A toy drone's thin cover rests on two of these posts and on a peg at the tail, and has to come off by hand, without tools. Each post stands on a 1 mm plate that has a 2.2 mm hole on the post's axis and another 3.8 mm ahead of it; the cover, 0.5 mm thick with a 4 mm hole, rests 9.7 mm above the plate, and a bought spring clip of 0.7 mm wire, made for a 3 mm post, is pushed in fore and aft above it. If someone lifts the 0.62 kg craft by its cover, each post sees about 2 N upward; 100,000 posts are needed a year, for outdoor use.

The clip fixes the upper end: a pin 2.8 mm across with a 1 mm hole, set 2.2 mm above the shoulder so that the wire clears the cover. The pin passes the cover's 4 mm hole with 0.6 mm all round, which forgives a loosely trimmed sheet. Its tip is rounded to find the hole.

A round shoulder alone is too narrow. The post tapers to 4.1 mm there, which leaves a ledge of 0.05 mm round the 4 mm hole, and a hole trimmed 0.2 mm too wide would slip down over the post. So a rib on its front and its back runs from the foot up to the shoulder, where they measure 7 mm over both: even with the cover pushed 0.6 mm aside, at least 0.9 mm of each rib lies under it. The ribs thin from 1.2 mm at the foot to 1 mm at the top, to leave the mould.

Below the shoulder the post is 4.3 mm thick. That leaves room for a hole 7.4 mm deep from below, for a 2 mm thread-forming screw through the plate.

A single screw would let the post turn, and the clip's hole would no longer point fore and aft. So a small foot reaches 3.8 mm forward, and its 2.05 mm pin drops into the second hole.

I choose polycarbonate because it is tough where the hole leaves only thin walls. The post is injection moulded standing on a core pin, with one slide for the clip's hole.

The part in CadQuery (millimetres):

```python
"""Canopy post."""

import math
import cadquery as cq

PILOT = 1.6
CLEAR = 2.2
BOSS = 4.2
POST_PILOT = 7.4  # depth of the hole in a post
ARM_Z = 113
TAIL_TOP = 6
PLATE_T = 1
UPPER_PLATE_Z = ARM_Z + TAIL_TOP
CAGE_EAR_Z = UPPER_PLATE_Z + PLATE_T
PEG_D = 2.8
CLIP_HOLE = 1
POST_SHOULDER = 129.7
POST_HOLE_Z = 131.9
POST_KEY = -3.8


def lean(height, draft):
    return abs(height) * math.tan(math.radians(draft))


def peg(z, d, length, draft=0.6):
    """A pin, boss or cored hole, d across where it starts; it narrows by the draft."""
    cone = cq.Solid.makeCone(d / 2, d / 2 - lean(length, draft), length, cq.Vector(0, 0, z))
    return cq.Workplane(obj=cone)


shoulder, hole = POST_SHOULDER - CAGE_EAR_Z, POST_HOLE_Z - CAGE_EAR_Z

post = (
    peg(0, BOSS + 0.1, shoulder)
    .union(peg(shoulder, PEG_D, hole + 2 - shoulder))
    .edges(">Z")
    .fillet(0.6)
)

# a foot whose pin turns the clip's hole the right way
foot = cq.Workplane("XY").center(POST_KEY / 2, 0).slot2D(abs(POST_KEY) + 3, 3).extrude(1.2)

# ribs fore and aft that carry the cover; the draft leaves 7 mm over both at the shoulder
ribs = cq.Workplane("XY").rect(7.2, 1.2).extrude(shoulder, taper=0.6)

pin = cq.Workplane("XY").center(POST_KEY, 0).circle((CLEAR - 0.15) / 2).extrude(-PLATE_T)
clip_hole = cq.Workplane("YZ", origin=(-3, 0, hole)).circle(CLIP_HOLE / 2).extrude(6)

post = (
    post.union(foot)
    .union(ribs)
    .union(pin)
    .cut(peg(0, PILOT + 0.15, POST_PILOT))
    .cut(clip_hole)
)

result = post
```
